I need the pivot pin for the base of a tilt cylinder, on a carrier that lifts people.

Start from the inboard face of the first support and measure outboard along the axis:

| Neighbour | From–to, mm |
|---|---|
| Support plate | 0–15 |
| Cylinder eye, bore 40.1 | 16–110 |
| Two plates together | 112–132 |
| Two plates together | 208–228 |

All plate holes are reamed to 40 mm. The cylinder pushes with up to 96 kN, when its relief valve opens, and swings slowly on the pin. A separate flange, 10 mm thick with a 30.3 mm bore, goes on the inboard end and keeps the pin from turning or walking out. The eye needs grease from an M6 nipple on that end.

Mud and water reach the joint. Twenty-four a year.

The eye sits between the support plate and the first pair of plates, so the pin bends there. With supports at 7.5 and 122 mm and the push spread over the 94 mm eye, the moment is about 1.62 kN m. A 40 mm bar has 6,280 mm³, which makes 258 MPa. That and the wear call for 42CrMo4, turned, induction hardened and ground.

The ground diameter is 39.96 mm, which slides into the reamed holes with little play. The shank is 228 mm long and ends flush with the last plate. A 2 mm chamfer leads it through five plates and the eye.

At the inboard end a 30 mm spigot, 12 mm long, centres the flange, which is welded on. The shoulder behind it sets the flange square. 42CrMo4 cracks beside a cold weld, so this end is preheated to about 250 °C and cools slowly afterwards.

Grease enters at the spigot, runs down a 5 mm hole and leaves by a 4 mm cross hole 38 mm from the shoulder. That is inside the eye, clear of its edge.

The part in build123d (millimetres):

```python
"""Tilt base pin. z = 0 is the shoulder, at the first support's inboard face; the shank runs outboard along -z."""

import math
from build123d import *

ASTERN = (1, 0, 0)
SMALL_PIN = 40
PIN_PLAY = 0.04
PIN_SPIGOT = 30
PIN_FLANGE_T = 10
BASE_PIN_L = 228


def rounded(corners):
    """A closed outline through corners (u, v), or (u, v, radius) where the corner is rounded."""
    runs = []
    for before, here, after in zip([corners[-1], *corners[:-1]], corners, [*corners[1:], corners[0]]):
        at = Vector(*here[:2])
        back, on = ((Vector(*p[:2]) - at).normalized() for p in (before, after))
        radius, half = (*here, 0)[2], math.radians(back.get_angle(on) / 2)
        cut = radius / math.tan(half)
        runs.append((at + back * cut, at + (back + on).normalized() * (radius / math.sin(half) - radius), at + on * cut))
    edges = []
    for (start, middle, end), (following, _, _) in zip(runs, [*runs[1:], runs[0]]):
        if (end - start).length > 1e-6:
            edges.append(Edge.make_three_point_arc(start, middle, end))
        if (following - end).length > 1e-6:
            edges.append(Edge.make_line(end, following))
    face = Face(Wire(edges))
    return face if face.normal_at().Z > 0 else -face


def drum(d, start, end, radius=0, mode=Mode.ADD):
    axis = Vector(end) - Vector(start)
    barrel = Solid.make_cylinder(d / 2, axis.length, Plane(start, z_dir=axis))
    add(barrel.fillet(radius, barrel.edges().filter_by(GeomType.CIRCLE)) if radius else barrel, mode=mode)


def bores(d, mouths, way, depth):
    for mouth in mouths:
        drum(d, mouth, Vector(mouth) + Vector(way) * depth, mode=Mode.SUBTRACT)


def turn(*profile, mode=Mode.ADD):
    """Revolves a half section (radius, z) about z."""
    revolve(Plane.XZ * rounded(list(profile)), Axis.Z, mode=mode)


GREASE_D, GREASE_DEEP, NIPPLE_TAP, SPIGOT_L = 5, 56, 8, PIN_FLANGE_T + 2
CROSS_HOLE_D, CROSS_HOLE_Z = 4, SPIGOT_L - GREASE_DEEP + 6
d = SMALL_PIN
long = BASE_PIN_L

r, spigot = (d - PIN_PLAY) / 2, PIN_SPIGOT / 2
with BuildPart() as bar:
    turn((0, -long), (r - 2, -long), (r, 2 - long), (r, 0), (spigot, 0), (spigot, SPIGOT_L - 1), (spigot - 1, SPIGOT_L), (0, SPIGOT_L))
    mouth = SPIGOT_L
    turn((0, mouth), (3, mouth), (3, mouth - NIPPLE_TAP), (GREASE_D / 2, mouth - NIPPLE_TAP), (GREASE_D / 2, mouth - GREASE_DEEP), (0, mouth - GREASE_DEEP - 0.3 * GREASE_D), mode=Mode.SUBTRACT)
    bores(CROSS_HOLE_D, [(0, 0, CROSS_HOLE_Z)], ASTERN, d)

result = bar.part
```
